Beside a server's fan cage there is a gap through which the air would run back to the fans' inlet. Close it above the cables. Two a server, one at each end of the cage, the second turned half round: 100,000 a year.

Datum, mm: x outward from the mid-plane of the cage's end partition, y from the cage's middle, z up from the chassis wall's top edge.

- Partition: 1 thick, top at z 1.5.
- Chassis wall: x 7.9 to 8.9, top at z 0 between y ±36.5.
- Cage walls: inner faces at y ±36.5.
- Lid: underside at z 3.5, inside of its skirt at x 15.9.
- Cables fill the gap below z −58.

The pressure across it is about 350 Pa, the air up to 50 °C. It must go in and come out by hand with the lid off, and the closed lid may hold it.

The load is tiny: 350 Pa on a barrier of about 360 mm² is 0.13 N. So this is a light moulding in flame-retardant PC-ABS that simply hangs in place.

A 2 mm plate lies on the chassis wall's edge and covers the opening out to x 15.4. Two legs hang from it at y ±25 and stand across the gap, so the air meets two barriers in turn. They reach down to z −52, clear of the cables.

At the top the legs leave 0.3 to the partition and 0.2 to the wall. Below, 0.6° of draft makes them narrower, which also helps them find the gap. They keep the plate from tipping off its narrow seat.

Low ribs on top bring the height to 3.3, so the lid passes 0.2 above and holds the cover down without a fastener. The shape is the same fore and aft, so one mould serves both ends.

CAD program (CadQuery, mm):

```python
"""End cover. Closes the way beside the fan cage, above the cables; z = 0 is the chassis wall's top edge, x = 0 the mid-plane of the cage's end partition."""

import cadquery as cq

T = 1
WALL = 2
DRAFT = 0.6
HALF = 215
LEDGE = 221.5
RIM = 86
NOTCH = 82.5  # height of the chassis wall's top edge under the cover; RIM is the lid's underside
FAN_PITCH = 68.7
FAN_FRONT = 190
FAN_REAR = 265
DIVIDER_XS = [FAN_PITCH * (i - 3) for i in range(7)]

width, half, gap = LEDGE - DIVIDER_XS[-1], (FAN_REAR - FAN_FRONT) / 2 - T - 0.3, HALF - T - DIVIDER_XS[-1]

cover = (
    cq.Workplane("XY", origin=((0.8 + width) / 2, 0, 0))
    .rect(width - 0.8, 2 * half)
    .extrude(WALL)
    .edges("|Z")
    .fillet(1)
)

ribs = (
    cq.Workplane("XY", origin=((2 + width - 3) / 2, 0, WALL))
    .rarray(1, 6, 1, 11)
    .rect(width - 5, 1.2)
    .extrude(RIM - NOTCH - 0.2 - WALL)
)
cover = cover.union(ribs)

for y in (-25, 25):
    leg = (
        cq.Workplane("XY", origin=((0.8 + gap - 0.2) / 2, y, 0))
        .workplane(invert=True)
        .rect(gap - 1, 2.4)
        .extrude(52, taper=DRAFT)
    )
    cover = cover.union(leg)

result = cover
```
